To open the paper lid, the user presses a button in the instrument's top. The button passes the push to a printer latch underneath.

Heights are from the outer surface of the top, which is 4 mm thick. The button works in a rectangular opening, 10.3 x 6.8 mm. The latch ends in an upright steel blade, 4.5 x 1.5 mm in section, centred in the opening with its long side along the opening's. The blade's tip is level with the outer surface at rest. It moves down 3 mm and takes 5 N at the end. The printer's body lies 9 mm below the surface and should stop the button there.

A gloved fingertip must still feel the button above the surface when it is fully pressed. The button is wiped with 70% ethanol and should match the painted housing. 800 a year.

The button has to match a painted housing, and 800 a year is few for a moulding tool, so it is cast in polyurethane in a two-part tool and painted.

It is 8.5 x 5 mm with 0.8 mm corners, which leaves 0.9 mm all round in the opening. That gap allows for the printer's position under the top, since the blade and not the opening guides the button.

A socket of 4.6 x 1.6 mm, 6 mm deep, takes the blade with 0.05 mm each side for adhesive. The blade's tip bears on the socket's end, so the 5 N push doesn't load the bond.

The lower end is 6 mm below the surface and lands on the printer's body after exactly 3 mm. The top stands 8.5 mm up, so 5.5 mm remain when it is pressed. It is hollowed by 0.8 mm to keep the fingertip from slipping off.

CAD program (CadQuery, mm):

```python
"""Release button."""

import cadquery as cq

BUTTON_SIZE = (8.5, 5)
STEM = (4.5, 1.5)

button = (
    cq.Workplane("XY", origin=(0, 0, -6))
    .rect(*BUTTON_SIZE)
    .extrude(14.5)
    .edges("|Z")
    .fillet(0.8)
)

finger_dish = cq.Workplane("XZ").center(0, 17.7).circle(20 / 2).extrude(3, both=True)

stem_socket = (
    cq.Workplane("XY", origin=(0, 0, -6))
    .rect(STEM[0] + 0.1, STEM[1] + 0.1)
    .extrude(6)
)

result = button.cut(finger_dish).cut(stem_socket)
```
